This is the on-off slider under a toy's body. It opens the circuit by parting a springy bronze leaf from the back of a contact plate. Datum: x aft from that plate's back, y up from the body's underside, z left from its middle.

- Floor: 1.5 mm thick, with a slot 3.8 mm wide and 7.6 mm long in z, centred at x -4.9, z 0. Only the knob's running clearance may show in either position.
- Track above the floor: rails at y 3.1, one forward of x -5.7 on both sides of the middle; the other aft of x -3.6, with a wall at x -2.5, right of the middle only. The body's front wall is at x -6.9.
- Leaf: touches the plate at z 4.6, y 5.0 to 7.2, with 0.9 N. Its tip flares away toward the left. The room above ends at y 7.5.

On is to the left. Off must leave at least 1 mm between leaf and plate and stay put by itself. A finger works it. We need 100,000 a year.

To switch off, something insulating has to get between leaf and plate, so knob, slide and blade are one ABS moulding.

The knob is 3.4 × 4.0 mm, which leaves 3.5 mm of travel and 0.1 mm of play in the slot, and stands 2.2 mm out for the finger. The slide is 1.2 mm thick and lies between floor and rails. At 14.4 mm long it covers the slot's 7.6 mm length at both ends of the travel.

The blade rises from the slide's left end to y 7.3. When on, its tip waits at z 6.15, 1.55 mm clear of the leaf's contact line. Pushed right, the 0.3 mm tip enters under the flared leaf and thickens to 1.1 mm over the next 0.9 mm. At the end of the travel the leaf rests on the full 1.1 mm, about 1 mm past the ramp, so its spring force grips the blade and does not push it back out.

The knob is hollow from above, to keep its walls near 1.1 mm.

CAD program (FreeCAD, mm):

```python
"""Switch slider. The knob, on a slide that covers its slot and carries the blade.

Drawn switched on. The brief's datum lies at x -8.8 (BAY_FRONT), y -28.2 (BODY_BOTTOM), z 0 here; the axes point the same way.
"""

import math

import FreeCAD as App
import Part
from FreeCAD import Vector

WALL = 1.5
RIB = 1.2
DRAFT = 1  # degrees, in the knob's hollow
FINE_DRAFT = 0.6  # degrees, on the knob's outside and the blade
PLAY = 0.1  # a side, between mouldings
BODY_BOTTOM = -28.2
BAY_FRONT = -8.8
DECK_Y = -23.2
SLIDER_X, SLIDER_W, SLIDER_L, SLIDER_OUT = -13.7, 3.4, 4, 2.2
SWITCH_TRAVEL = 3.5
SLIDE_T = 1.2
SLIDE_W = 3.9
SLIDE_END = -5.3
SLIDE_FRONT, SLIDE_TOP = SLIDER_X - SLIDER_W / 2, BODY_BOTTOM + WALL + PLAY + SLIDE_T
LEAF_NOSE_W = 2.2
LEAF_NOSE_Z = 4.6
BLADE_Z, BLADE_TOP = LEAF_NOSE_Z + 1.55, DECK_Y + LEAF_NOSE_W + PLAY
BLADE_T, BLADE_L, BLADE_RAMP, BLADE_TIP = 1.1, 2.9, 0.9, (0.2, 0.5)  # the tip's corners, from its back


def profile(corners, y, grow=0):
    """A closed outline at height y. A corner is (x, z, radius); grow moves the sides of a convex outline outward."""
    corners = [(*c, 0)[:3] for c in corners]
    points = [Vector(x, y, z) for x, z, _ in corners]
    bends = []
    for i, point in enumerate(points):
        radius = corners[i][2]
        before = (points[i - 1] - point).normalize()
        after = (points[(i + 1) % len(points)] - point).normalize()
        inward = (before + after).normalize()
        half = before.getAngle(after) / 2
        corner = point - inward * (grow / math.sin(half))
        if radius:
            radius += grow
            reach = radius / math.tan(half)
            middle = corner + inward * (radius / math.sin(half) - radius)
            bends.append((corner + before * reach, middle, corner + after * reach))
        else:
            bends.append((corner,))
    edges = []
    for a, b in zip(bends, bends[1:] + bends[:1]):
        if len(a) == 3:
            edges.append(Part.Arc(*a).toShape())
        edges.append(Part.LineSegment(a[-1], b[0]).toShape())
    return Part.Wire(edges)


def rect(x0, x1, z0, z1, radius=0):
    return [(x0, z0, radius), (x1, z0, radius), (x1, z1, radius), (x0, z1, radius)]


def prism(corners, start, end, taper=0, edge=0):
    """The outline extruded along y from start to end, narrowing by taper degrees; edge rounds the far rim."""
    outline = profile(corners, start)
    if taper:
        far = profile(corners, end, -abs(end - start) * math.tan(math.radians(taper)))
        solid = Part.makeLoft([outline, far], True, True)
    else:
        solid = Part.Face(outline).extrude(Vector(0, end - start, 0))
    if edge:
        rim = [e for e in solid.Edges if abs(e.CenterOfMass.y - end) < 0.01]
        solid = solid.makeFillet(edge, rim)
    return solid


def knob(by):
    return rect(SLIDE_FRONT + by, SLIDE_FRONT + SLIDER_W - by,
                by - (SLIDER_L - SWITCH_TRAVEL) / 2, (SLIDER_L + SWITCH_TRAVEL) / 2 - by, 0.4)


back, end, rear = BAY_FRONT - PLAY, BLADE_Z + BLADE_L, SLIDE_FRONT + SLIDE_W
blade = [*[(back - x, BLADE_Z) for x in BLADE_TIP], (back - BLADE_T, BLADE_Z + BLADE_RAMP), (back - BLADE_T, end),
         (back, end), (back, BLADE_Z + BLADE_RAMP / 2)]
slide = [(SLIDE_FRONT, SLIDE_END, 1), (rear, SLIDE_END, 1), (rear, BLADE_Z - 1, 0.5), (back + PLAY, BLADE_Z - 1, 0.5),
         (back + PLAY, end + PLAY), (SLIDE_FRONT, end + PLAY, 1.5)]

slider = prism(knob(0), SLIDE_TOP - SLIDE_T, BODY_BOTTOM - SLIDER_OUT, FINE_DRAFT, 0.3)
slider = slider.fuse(prism(slide, SLIDE_TOP - SLIDE_T, SLIDE_TOP))
slider = slider.fuse(prism(blade, BLADE_TOP, SLIDE_TOP, -FINE_DRAFT)).removeSplitter()
slider = slider.cut(prism(knob(1.1), SLIDE_TOP, BODY_BOTTOM - SLIDER_OUT + RIB, DRAFT))

result = slider.removeSplitter()
Part.show(result)
```
